Design the outer cover of a robot's wrist reducer. It closes the grease room, and its screws also clamp the reducer's case to the hand.

- Datum: the outer face of the case flange, which is 196 mm across and 14 thick.
- A 160 mm spigot stands 15 out from that face, with an O-ring groove centred at 6.
- A bearing shield behind it, up to 159 across, reaches out to 24 and must not be touched.
- Twenty M8 × 45 screws on a 178 circle, at ±17.25, ±28.75 and ±77.75 to ±158.25 degrees in steps of 11.5, enter threads 20 deep behind the flange.
- The joint's peak torque is 1500 N m, held by friction under the flange.
- Grease is filled from outside, through an M10 × 1 taper plug 8 long.
- The wrist enters steel container frames: stay within 40 mm of the datum.
- Fitters must be able to free it when it sticks.
- 300 a year.

A round cap with one deep bore is a lathe job, so I turn it from 6061 bar and counterbore it on the mill. At 300 a year a casting pattern gains little.

The 160 mm bore slides over the spigot and its O-ring. A 3 mm lead-in, 1 mm wider on the radius, keeps the ring from being cut. The bore is 25 deep, which clears the shield by 1 mm, and a 6 mm floor takes the grease plug at its centre. The plug is 8 long and must stand 2 proud, at 33: sunk flush, its tip would reach in to 31 - 8 = 23, past the shield's end at 24.

The screw heads sit 14 mm above the flange, so an M8 × 45 enters its thread by 45 - 14 - 14 = 17 mm. Twenty screws at 12 kN hold 20 × 12 × 0.15 × 0.089 = 3.2 kN m, twice the peak. That puts about 175 MPa under each head, which the aluminium bears; full preload of a 12.9 screw would not suit it.

The outside tapers from 196 to 166 mm, so the cap itself has no square shoulder to catch on a frame. The screw heads still could catch: at their tops, 22 above the flange, they reach 95.5 mm from the axis, and a taper that started at 13 would reach only 90.5 there, so they would stand 5 mm out of it. To sink them, the 196 mm diameter runs up to 23 before the taper starts. Total height is 31, or 33 over the plug, within the 40 allowed. A step 2.5 mm wide and deep at the flange takes a lever. The same screws hold the joint, so once they are out the hand swings down, brake or no brake: the load must be off and the hand propped first. The screws look like a mere cover's, so a polyester label on the outer face, 90 × 40 mm between the plug and the screws, says: "These screws hold the hand. Take off the load and prop the hand before you loosen them."

The part in CadQuery (millimetres):

```python
"""Wrist cover."""

from math import cos, radians, sin
import cadquery as cq


def grouped(middles, count, pitch):
    return tuple(middle + pitch * (k - (count - 1) / 2) for middle in middles for k in range(count))


def ring(circle, angles):
    return [(circle / 2 * cos(radians(angle)), circle / 2 * sin(radians(angle))) for angle in angles]


LEAD_IN = 0.5
CLEARANCE = {8: 9}
PLUG_D = 10
R5_FLANGE, R5_BODY = 196, 160
CASE_BOLTS = ring(178, grouped((118, -118), 8, 11.5) + grouped((23, -23), 2, 11.5))
SEAL_MOUTH, SEAL_ENTRY = 1, 3  # a turned bore's lead-in for an O-ring: on the radius, and long

COVER_HIGH, COVER_ROOM, COVER_FLAT_D, COVER_BOLT_Z, PRY_GROOVE = 31, 25, 166, 14, 2.5
COUNTERBORE_D = 14

flange_r = R5_FLANGE / 2
groove_r = flange_r - PRY_GROOVE
body_r = R5_BODY / 2

# The taper starts above the screw heads, whose tops lie at 22. A label on the outer face, which is not drawn, warns that the screws hold the hand.
WRIST_COVER = [
    (body_r + SEAL_MOUTH, 0),
    (groove_r - LEAD_IN, 0),
    (groove_r, LEAD_IN),
    (groove_r, PRY_GROOVE),
    (flange_r - LEAD_IN, PRY_GROOVE),
    (flange_r, PRY_GROOVE + LEAD_IN),
    (flange_r, 23),
    (COVER_FLAT_D / 2, COVER_HIGH),
    (0, COVER_HIGH),
    (0, COVER_ROOM),
    (body_r, COVER_ROOM),
    (body_r, SEAL_ENTRY),
]

cover = cq.Workplane("XZ").polyline(WRIST_COVER).close().revolve(360, (0, 0, 0), (0, 1, 0))

# Counterbores and screw holes
cover = (
    cover.faces(">Z")
    .workplane(origin=(0, 0, COVER_HIGH))
    .pushPoints(CASE_BOLTS)
    .cboreHole(CLEARANCE[8], COUNTERBORE_D, COVER_HIGH - COVER_BOLT_Z)
)

# Grease hole
result = cover.faces(">Z").workplane(origin=(0, 0, COVER_HIGH)).hole(PLUG_D)
```
